This cover closes a toy drone's hull over electronics and six motors. Heights from the floor; x from the centre along six arms, 60° apart.
- Lower shell: seam 52; half-widths 22.8 at x 63, 16.4 at 88, 11.6 at 126; pod radius 17 at x 160. Its lip is 0.8 high, its outer face 0.40 to 0.46 inside the skin.
- Screws from below, heads at 50.5: 1.7 x 16 at x 72, 1.7 x 6 at x 138.5.
- Motor: 8.5 across, x 149, top 65.6, sunk 0.4 within 7.5 across; it must not rise 1 mm, and needs air. The holder's sleeve round it is 10.8 across and as high; its two leads loop over the inboard side, up to 68.2 and within 1 of the arm's middle.
- Shaft tube: 6.6 across, x 160, top 66.4.
- Holder post: x 172.1, top 47.6; a 1.4 screw comes up through it.
- Guard: three 1.4 screws, seats at 63.4, 13.3 from the shaft at 0° and 11.2 at ±48°.
- Light strip: top 42.65; keep it down at x 128 to 130.
- Aerial: top 76.3, near the centre.
- Propeller blades: from 73 up.
- Light, crashworthy; 50,000 a year.

The cover must reach over tall motors yet stay under the blades. Each motor gets its own hood, 69.5 high, which leaves over 3 mm to the blades. The hood's sides lean 12°, so the mould's core can break through them and form the air windows without slides. Two fingers inside stop the motor after 0.4 mm of lift.

The material is PP, 0.8 thick, for low mass and because it bends in a crash. The dome's inside is at 79.8, clear of the aerial. A rebate round the rim takes the lower shell's lip.

Bosses come down to the seam for the hull screws. The long one has a clearance hole for its first 9.5 mm, so the thread cuts only near its end. One more post reaches down to 47.6 and ties the pod together, and a web ends 0.2 above the light strip. Three bosses carry the guard at 63.4. The opening round the shaft tube has a radius of 5.4, which leaves about 2 mm to the tube.

The model, in build123d:

```python
"""Upper shell."""

import functools
import math
from build123d import *

ARMS = 6
ARM_STEP = 360 / ARMS
ARM_R = 160  # centre to each shaft
DRAFT = 0.7
SEAM = 52
WALL = 0.8  # polypropylene, which bends in a crash
RIB = 0.8
CROTCH_R = 62  # the seam between two arms
POD_R = 17
OUTLINE = [(57, 26.8, 24), (63, 22.8, 46), (72, 19.8, 64), (88, 16.4, 85), (108, 13.4, 107), (126, 11.6, 126), (138, 11.7, 138), (149, 14.9, 148)]  # seam x, y, and x where that section meets the ridge
POD_OUTLINE = [(90, -4.5), (60, -0.5), (30, 1.5), (0, 2.5)]  # angle round the pod, and where that section meets the ridge
CROWN = [(0, 23), (35, 21.8), (60, 19.2), (85, 15), (110, 11.5), (135, 10), (150, 10.5), (ARM_R, 11)]  # radius, height over the seam
KEEL = [(0, 24.5), (35, 24.5), (60, 22.5), (85, 18.5), (110, 15), (135, 13.5), (150, 14.5), (ARM_R, 15.5)]  # radius, depth under the seam
FULLNESS = [(0, 3.7), (60, 3.1), (90, 2.8), (125, 2.7), (ARM_R, 2.3)]  # of the upper sections along the ridge: 2 is an ellipse
KEEL_FULLNESS = 3
HULL_DRAFT, STATIONS = 1.5, 40
DOME_TOP, DOME_R, DOME_SHOULDER_R, DOME_ANGLE = 80.6, 130, 13, 15
VENT_X, VENT_PITCH, VENT_W, VENT_Y = 83, 4.5, 1.2, (10.8, 15.4)
HOOD_TOP, HOOD_R, HOOD_LEAN, HOOD_FRONT = 69.5, 6, 12, -9.5
HOOD_WINDOW_ANGLE, HOOD_WINDOW_W, HOOD_WINDOW_TOP = 116, 4.4, 66.8
SHAFT_OPENING_R = 5.4
HULL_SCREW_X, HULL_SCREW_STEP = [72, 138.5], [9.5, 0]
LIP_H = 0.8
LIP_PLAY = 0.06
LIP_LEAN = 0.06
BIG_PILOT = 1.3
BIG_CLEAR = 1.9
BIG_BOSS = 3.7
SMALL_PILOT = 1.1
SMALL_BOSS = 3.4
MODULE = 0.35
PINION_TEETH = 9
GEAR_TEETH = 54
MOTOR_X = -MODULE * (PINION_TEETH + GEAR_TEETH) / 2
MOTOR_L = 20
MOTOR_Z = 45.6
HOLDER_PLATE_Z = 46.4
HOLDER_PLATE = 1.2
HOLDER_POST_R = 12.1
HOLDER_POST_ANGLES = (0, 120, -120)
GUARD_SEAT = 63.4
GUARD_SCREWS = [(13.3, 0), (11.2, 48), (11.2, -48)]  # radius, angle
LENS_SEAT = 40.8
LENS_WALL = 1.05
STRIP_T = 0.8
STRIP_Z = LENS_SEAT + LENS_WALL
LENS_STOP_X, LENS_STOP_GAP, LENS_STOP_RISE = (128, 130.2), 0.2, 62  # its foot stands over the end wall of the lens


def polar(r, angle):
    return r * math.cos(math.radians(angle)), r * math.sin(math.radians(angle))


def slope(angle):
    return math.tan(math.radians(angle))


def post(d, z0, z1, draft=DRAFT, mode=Mode.ADD):
    """A round boss or hole at the current places: d across at z0, narrowing toward z1."""
    far = d - 2 * abs(z1 - z0) * slope(draft)
    low, high = (d, far) if z1 > z0 else (far, d)
    with Locations((0, 0, (z0 + z1) / 2)):
        if draft:
            Cone(low / 2, high / 2, abs(z1 - z0), mode=mode)
        else:
            Cylinder(d / 2, abs(z1 - z0), mode=mode)


def pad(xs, ys, z0, z1, r=0, draft=DRAFT, mode=Mode.ADD):
    """A rectangular rib or pocket between xs and ys at z0, narrowing toward z1, with corners of radius r."""
    with BuildSketch(Plane.XY.offset(z0), mode=Mode.PRIVATE) as plan:
        with Locations((sum(xs) / 2, sum(ys) / 2)):
            if r:
                RectangleRounded(abs(xs[1] - xs[0]), abs(ys[1] - ys[0]), r)
            else:
                Rectangle(abs(xs[1] - xs[0]), abs(ys[1] - ys[0]))
    extrude(plan.sketch, amount=z1 - z0, taper=draft, mode=mode)


def about(middle, width):
    return middle - width / 2, middle + width / 2


def on_arms(part):
    return [Rot(0, 0, ARM_STEP * k) * part for k in range(ARMS)]


def level(rows, r):
    """The height of a smooth curve through rows (radius, height), level at both ends."""
    if r >= rows[-1][0]:
        return rows[-1][1]
    k = max((i for i, row in enumerate(rows) if row[0] <= r), default=0)
    rate = lambda i: (rows[i + 1][1] - rows[i - 1][1]) / (rows[i + 1][0] - rows[i - 1][0]) if 0 < i < len(rows) - 1 else 0
    step = rows[k + 1][0] - rows[k][0]
    t = (r - rows[k][0]) / step
    return (1 - t) ** 2 * ((1 + 2 * t) * rows[k][1] + t * step * rate(k)) + t * t * ((3 - 2 * t) * rows[k + 1][1] - (1 - t) * step * rate(k + 1))


def skin_point(row, angle, side):
    """A point of the section from the seam (angle 0) to the ridge (90), over the seam (side 1) or under it."""
    x, y, ridge = row
    n = level(FULLNESS, ridge) if side > 0 else KEEL_FULLNESS
    across, up = (abs(v) for v in polar(1, angle))
    size = (across ** n + up ** n) ** (-1 / n)
    across, up = across * size * (1 - slope(HULL_DRAFT) * up * size), up * size
    x, y = ridge + (x - ridge) * across, y * across
    return Vector(x, y, SEAM + side * up * level(CROWN if side > 0 else KEEL, math.hypot(x, y)))


@functools.cache
def flank_section(i, side, inset):
    """The skin, moved in by inset, from the seam to the ridge at station i of half an arm: from the crotch round the pod."""
    rows = [(*polar(CROTCH_R, ARM_STEP / 2), 0), *OUTLINE, *[(ARM_R + polar(POD_R, a)[0], polar(POD_R, a)[1], ARM_R + ridge) for a, ridge in POD_OUTLINE]]
    guide = Edge.make_spline(rows, [(*polar(5.2, -ARM_STEP), 25), (0, -POD_R * math.pi / 6, 0.8)], parameters=list(range(len(rows))), scale=False)
    valley, angles, points = Vector(*polar(1, ARM_STEP / 2), 0), range(0, 91, 6), []
    row, before, after = (tuple(guide @ min(max(i / STATIONS + d, 0), 1)) for d in (0, -0.001, 0.001))
    for a in angles:
        along = skin_point(after, a, side) - skin_point(before, a, side)
        over = skin_point(row, min(a + 0.1, 90), side) - skin_point(row, max(a - 0.1, 0), side)
        out = along.cross(over).normalized() * -side if (i, a) != (STATIONS, 90) else Vector(0, 0, side)
        out = Vector(out.X, 0 if a == 90 or i == STATIONS else out.Y, 0 if a == 0 else out.Z)
        if i == 0:
            out = valley * (out.dot(valley) if a < 90 else 0) + Vector(0, 0, out.Z)
        points.append(skin_point(row, a, side) - out.normalized() * inset)
    return Wire([Edge.make_spline(points, parameters=list(angles))])


def flank(side, inset):
    return Shell.make_loft([flank_section(i, side, inset) for i in range(STATIONS + 1)]).face()


def all_round(half):
    return [*on_arms(half), *on_arms(half.mirror(Plane.XZ))]


def seam_edges(face):
    return [e for e in face.edges() if abs((e @ 0.5).Z - SEAM) < 0.001]


@functools.cache
def star(side, inset=0.0):
    """Half of the hull as one solid: half an arm, mirrored and repeated."""
    skin = all_round(flank(side, inset))
    return Solid(Shell([*skin, Face(Wire([e for f in skin for e in seam_edges(f)]))])).fix()


def seam_plate(side, insets, heights):
    """A slab with the seam's outline, moved in by the first inset at its foot and by the second at its top."""
    edges = [Pos(0, 0, z - SEAM) * seam_edges(flank(side, inset))[0] for inset, z in zip(insets, heights)]
    walls = all_round(Face.make_surface_from_curves(*edges))
    ends = [Face(Wire([e for f in walls for e in f.edges() if abs((e @ 0.5).Z - z) < 0.001])) for z in heights]
    return Solid(Shell([*walls, *ends])).fix()


@functools.cache
def upper_body(inset=0.0):
    """Star, dome and the six motor hoods."""
    centre = Vector(0, DOME_TOP - DOME_R)
    shoulder = centre + Vector(polar(DOME_R - DOME_SHOULDER_R, 90 - DOME_ANGLE))
    with BuildPart() as dome:
        with BuildSketch(Plane.XZ):
            with BuildLine():
                crown = CenterArc(centre, DOME_R - inset, 90 - DOME_ANGLE, DOME_ANGLE)
                edge = CenterArc(shoulder, DOME_SHOULDER_R - inset, 5, 85 - DOME_ANGLE)
                Polyline(edge @ 0, (0, (edge @ 0).Y), crown @ 1)
            make_face()
        revolve(axis=Axis.Z)
    with BuildPart() as hood:
        depth = 13
        with Locations((ARM_R + MOTOR_X, 0)):
            post(2 * (HOOD_R - inset + depth * slope(HOOD_LEAN)), HOOD_TOP - depth, HOOD_TOP - inset, HOOD_LEAN)
        fillet(hood.edges().sort_by(Axis.Z)[-1], 1.3 - inset)
        split(bisect_by=Plane.YZ.offset(ARM_R + HOOD_FRONT + 0.3 * inset), keep=Keep.BOTTOM)
    with BuildPart() as whole:
        add([star(1, inset), dome.part, *on_arms(hood.part)])
    return whole.part


def guard_screws(x=0):
    return [(x + polar(r, a)[0], polar(r, a)[1]) for r, a in GUARD_SCREWS]


def holder_posts(x=0):
    """The first stands outboard, and its screw ties the shells together."""
    return [(x + polar(HOLDER_POST_R, a)[0], polar(HOLDER_POST_R, a)[1]) for a in HOLDER_POST_ANGLES]


def half_width(x):
    """Of an arm at the seam."""
    return level([row[:2] for row in OUTLINE], x)


def hood_windows():
    """The core rises through the leaning sides of a hood."""
    with BuildPart() as windows:
        with Locations(*[Location((ARM_R + MOTOR_X, 0, HOOD_WINDOW_TOP), way * HOOD_WINDOW_ANGLE) * Pos(3.5, 0) for way in (1, -1)]):
            Box(3.6, HOOD_WINDOW_W, 9, align=(Align.MIN, Align.CENTER, Align.MAX))
    return windows.part


with BuildPart() as stands:  # the guard stands on three bosses
    with Locations(*guard_screws(ARM_R)):
        post(SMALL_BOSS, GUARD_SEAT, SEAM + 3.5, -DRAFT)
with BuildPart() as tie:  # comes down from the wall onto the holder's outboard post
    with Locations(holder_posts(ARM_R)[0]):
        post(SMALL_BOSS - 0.2, HOLDER_PLATE_Z + HOLDER_PLATE, GUARD_SEAT, -0.55)
with BuildPart() as lens_stop:  # a web on the arm screw's boss keeps the light strip and its lens on their peg when a finger presses the lens
    foot = STRIP_Z + STRIP_T + LENS_STOP_GAP
    pad((LENS_STOP_X[0], HULL_SCREW_X[1]), about(0, RIB), foot, GUARD_SEAT, draft=-0.55)
    split(bisect_by=Plane((LENS_STOP_X[1], 0, foot), z_dir=(-slope(LENS_STOP_RISE), 0, 1)))
with BuildPart() as bosses:
    add([tie.part, lens_stop.part])
    with Locations(*[(x, 0) for x in HULL_SCREW_X]):
        post(BIG_BOSS, SEAM, DOME_TOP, -DRAFT)
    with Locations(*guard_screws(ARM_R)):
        post(SMALL_BOSS - 0.3, GUARD_SEAT - 5.2, GUARD_SEAT, -DRAFT)
    for x, foot in ((HULL_SCREW_X[0], 66.5), (104, 61)):
        pad(about(x, RIB), about(0, 44), foot, DOME_TOP, draft=-DRAFT)
    for way in (1, -1):  # two fingers in the hood keep a crash from lifting the pinion out of mesh
        pad(about(ARM_R + MOTOR_X + 0.1, RIB), (way * 1.6, way * 3.3), MOTOR_Z + MOTOR_L, HOOD_TOP, draft=-DRAFT)
with BuildPart() as feet:  # they stand out under the seam
    add([tie.part, lens_stop.part])
    split(bisect_by=Plane.XY.offset(SEAM), keep=Keep.BOTTOM)
with BuildPart() as room:
    add(upper_body(WALL))
    add(seam_plate(1, (WALL / 2 - LIP_PLAY - LIP_LEAN, WALL / 2 - LIP_PLAY + LIP_LEAN), (SEAM - LIP_H - 0.1, SEAM + LIP_H + 0.1)))  # the rebate for the lip
    add(on_arms(bosses.part), mode=Mode.SUBTRACT)
with BuildPart() as openings:
    with BuildSketch(Plane.XY.offset(SEAM + 4)):  # round the holder's tube, back to the hood
        with BuildLine():
            nose = CenterArc((ARM_R, 0), SHAFT_OPENING_R, -84, 168)
            Polyline(nose @ 1, (ARM_R + HOOD_FRONT - 0.4, SHAFT_OPENING_R + 0.3), (ARM_R + HOOD_FRONT - 0.4, -SHAFT_OPENING_R - 0.3), nose @ 0)
        make_face()
    extrude(amount=HOOD_TOP - SEAM, dir=(0, 0, 1))
    add(hood_windows())
    for way in (1, -1):
        for k in (-1, 0, 1):  # three vents on each flank follow the arm's taper
            x = VENT_X + k * VENT_PITCH
            shift = half_width(x) - half_width(VENT_X)
            pad(about(x, VENT_W), [way * (y + shift) for y in VENT_Y], SEAM + 1, DOME_TOP, draft=0)
    with Locations(*guard_screws(ARM_R)):
        post(SMALL_PILOT, GUARD_SEAT - 4.3, GUARD_SEAT + 1, 0)
    with Locations(holder_posts(ARM_R)[0]):
        post(SMALL_PILOT, HOLDER_PLATE_Z, SEAM + 3, 0)
    for x, step in zip(HULL_SCREW_X, HULL_SCREW_STEP):  # cored to the wall, the long core in two steps
        with Locations((x, 0)):
            post(BIG_PILOT, SEAM + step - 0.5, SEAM + level(CROWN, x) - WALL - 0.2, 0.6)
            if step:
                post(BIG_CLEAR + 0.2, SEAM, SEAM + step, 0.6)
with BuildPart() as shell:
    add([upper_body(), *on_arms(stands.part)])
    add(room.part, mode=Mode.SUBTRACT)
    add(on_arms(feet.part))
    add(on_arms(openings.part), mode=Mode.SUBTRACT)

result = shell.part
```
